The hub links a servo motor's plain 14 mm shaft to a bevel gear and carries 10.6 Nm both ways at 3,000 rpm without play. From the point where the gear axes cross, the parts on it are: the gear, 12 mm bore with a 4 x 4 x 8 mm key, at 12.5 to 23 mm, held by a 16 mm cap, whose spigot enters the gear's bore as far as 14 mm, and an M4 countersunk screw through it reaching to 23 mm; two bearings of 20 mm bore at 23 to 47 mm; a 25 mm seal whose lip runs near 49.4 mm; and an 11 mm wide clamp collar of 17 mm bore, centred at 59.5 mm. The motor's shaft ends at 41 mm and its pilot comes as near as 68 mm; 1,500 hubs are built a year.

A plain shaft can only be gripped, so the motor end is a thin sleeve, 16.98 mm outside on a 14.025 mm ground bore. Two crossed 1 mm slits make four like jaws, and the collar grips the same however it is turned. A 22.5 mm shoulder and a circlip groove keep the loose collar in place.

The bore runs to 40 mm, 1 mm past the motor shaft and back under the outer bearing, which keeps the whole input short.

I turn it from 42CrMo4 and grind the seats: 20.01 mm for the bearings, 12.02 mm for the gear. The 25 mm land is hardened against the seal lip, and a cone beyond it leads the seal on. The gear's seat starts at 14.5 mm, behind the gear's front face, so the screw clamps the gear and not the hub's end.

The model, in CadQuery:

```python
"""Input hub."""

from math import radians, tan
import cadquery as cq

EDGE = 0.5
PRESS = 0.02
GRIP = 0.01  # a bearing on its k5 journal
SCREW = 4
CORE = {4: 3.3, 5: 4.2}  # tap drills
TAP_ROOM = 2.5  # drilled beyond a thread
HUB_BEARING = (20, 42, 12)  # a matched pair of 7004A back to back, preloaded when clamped; load centres 30 apart
SHAFT_CLIP = (16.2, 1.1, 1, 2.3, 3.8, 1.7, 3.3)  # DIN 471 17 x 1
BEVEL_BORE = 12
BEVEL_FRONT = 12.5
BEVEL_BACK = 23
HUB_COLLAR_D = 25
CAP_T = 1.5
NOSE_START, NOSE_END = BEVEL_FRONT + CAP_T + 0.5, BEVEL_BACK + 0.5  # clear of cap and gear
KEY_W = 4
KEY_L = 8
KEY_IN_SHAFT = 2.5
KEY_AT = (NOSE_START + NOSE_END) / 2
MOTOR_FACE = 71
MOTOR_SHAFT_L, MOTOR_RECESS_H = 30, 4  # servo 60
HUB_BORE = 14.025
HUB_BEARINGS_END = BEVEL_BACK + 2 * HUB_BEARING[2]
LAND_END = 51
LAND_NOSE_D = 22.5
HUB_FLOOR, HUB_END = MOTOR_FACE - MOTOR_SHAFT_L - 1, MOTOR_FACE - MOTOR_RECESS_H
HUB_SLIT = 1  # two slits make four like jaws, so the collar grips however it is turned
HUB_TAP = 13  # for the cap's screw
CLAMP_BORE = 17
CLAMP_OD = 36
CLAMP_W = 11
CLAMP_PLAY = 0.02
CLAMP_AT = 59.5
CLAMP_START, CLAMP_END = CLAMP_AT - CLAMP_W / 2, CLAMP_AT + CLAMP_W / 2  # between the hub's shoulder and a circlip


def keyway(shaft_d, at, length, width, depth):
    """A closed keyway on the +x side of a shaft."""
    plane = cq.Plane((shaft_d / 2 - depth, 0, at), (0, 0, 1), (1, 0, 0))
    return cq.Workplane(plane).slot2D(length, width).extrude(depth)


nose, journal, (groove_d, groove_w) = BEVEL_BORE + PRESS, HUB_BEARING[0] + GRIP, SHAFT_CLIP[:2]
clamp_seat = CLAMP_BORE - CLAMP_PLAY
thread_end = NOSE_START + HUB_TAP
drill_end = thread_end + TAP_ROOM
drill_tip = drill_end + CORE[SCREW] / 2 / tan(radians(70))

# half section: radius, height
section = [
    # outside, from the nose up
    (SCREW / 2, NOSE_START),
    (nose / 2 - EDGE, NOSE_START),
    (nose / 2, NOSE_START + EDGE),
    (nose / 2, NOSE_END),
    (journal / 2 - EDGE, NOSE_END),
    (journal / 2, NOSE_END + EDGE),
    (journal / 2, HUB_BEARINGS_END),
    (HUB_COLLAR_D / 2, HUB_BEARINGS_END),
    (HUB_COLLAR_D / 2, LAND_END),
    (LAND_NOSE_D / 2, CLAMP_START),
    (clamp_seat / 2, CLAMP_START),
    (clamp_seat / 2, CLAMP_END),
    (groove_d / 2, CLAMP_END),
    (groove_d / 2, CLAMP_END + groove_w),
    (clamp_seat / 2, CLAMP_END + groove_w),
    (clamp_seat / 2, HUB_END),
    # bore for the motor shaft
    (HUB_BORE / 2 + EDGE, HUB_END),
    (HUB_BORE / 2, HUB_END - EDGE),
    (HUB_BORE / 2, HUB_FLOOR),
    (0, HUB_FLOOR),
    # tapped hole in the nose
    (0, drill_tip),
    (CORE[SCREW] / 2, drill_end),
    (CORE[SCREW] / 2, thread_end),
    (SCREW / 2, thread_end),
]

slit_h = HUB_END - CLAMP_START
slits = (
    cq.Workplane("XY", origin=(0, 0, CLAMP_START))
    .box(HUB_SLIT, CLAMP_OD, slit_h, centered=(True, True, False))
    .union(
        cq.Workplane("XY", origin=(0, 0, CLAMP_START))
        .box(CLAMP_OD, HUB_SLIT, slit_h, centered=(True, True, False))
    )
)

hub = (
    cq.Workplane("XZ")
    .polyline(section)
    .close()
    .revolve(360, (0, 0, 0), (0, 1, 0))
    .cut(keyway(BEVEL_BORE, KEY_AT, KEY_L, KEY_W, KEY_IN_SHAFT))
    .cut(slits)
)

result = hub
```
